Under the top deck of a small sweeping robot, this part holds the power switch and guides the clear key cap that a thumb presses. Take the deck's underside at the centre of its 40 mm key hole as datum. The deck is 5 mm thick and has two 3.2 mm holes, 25 mm either side of the centre, for M3 bolts. The cap's rim is 41.4 mm across and 1.5 mm thick, rests against the deck and must stop after 2.5 mm of travel. The switch has a 10 mm body, an M7 neck 6 mm long with a 2 mm nut, and a plunger with a 3 mm stroke, whose top stands 11 mm above the seating face; the cap's stem meets it 8 mm below the deck. Square to the bolts' line there is room for 22 mm each side of the centre. Allow for a 50 N push, indoors. 100 are needed a year.

The plunger fixes the depth: its top lies 8 mm down and stands 11 mm above its seat, so the floor's underside is at 19 mm. The floor is 2 mm thick with a 7.3 mm hole, which leaves room on the 6 mm neck for the nut.

A ledge 4 mm down stops the cap's rim after 2.5 mm, so a hard push goes into the cup and not the switch. The ledge overlaps the rim by 1.2 mm all round, and 50 N over that ring is only 0.3 MPa. Above it the bore is 42 mm, 0.3 mm clear of the rim on each side.

From the 44 mm top the outside tapers at 45° to the floor, which gives the bolts' nuts more room beside the wall. Two ears, 6 mm thick, take the bolts.

I print it in light grey resin. It is seen through the clear cap, so a smooth, pale surface matters, and 100 a year don't pay for a mould.

The model, in CadQuery:

```python
"""Key cup."""

import cadquery as cq

KEY_PITCH = 50
CUP_D = 44
CUP_EAR = 6
CUP_DEPTH = 19
KEY_TRAVEL = 2.5
WALL = 2


def spun(points):
    return cq.Workplane("XZ").polyline(points).close().revolve(360, (0, 0, 0), (0, 1, 0))


def ears(pitch, d):
    """Round-ended lugs, each from its hole to its root, here the cup's centre."""
    return cq.Workplane("XY").workplane(offset=-CUP_EAR).slot2D(pitch + d, d).extrude(CUP_EAR)


r, floor = CUP_D / 2, -CUP_DEPTH
ledge = -1.5 - KEY_TRAVEL

cup = spun([(0, floor), (8, floor), (r, 1 - CUP_EAR), (r, 0), (0, 0)])
cavity = spun(
    [
        (0, floor + WALL),
        (7.5, floor + WALL),
        (r - 2.5, ledge - 1),
        (r - 2.5, ledge),
        (r - 1, ledge),
        (r - 1, 0),
        (0, 0),
    ]
)
bore = cq.Workplane("XY").workplane(offset=floor).circle(7.3 / 2).extrude(CUP_DEPTH)
ear_holes = (
    cq.Workplane("XY")
    .workplane(offset=-CUP_EAR)
    .pushPoints([(KEY_PITCH / 2, 0), (-KEY_PITCH / 2, 0)])
    .circle(3.4 / 2)
    .extrude(CUP_EAR)
)

result = ears(KEY_PITCH, 10).union(cup).cut(cavity).cut(bore).cut(ear_holes)
```
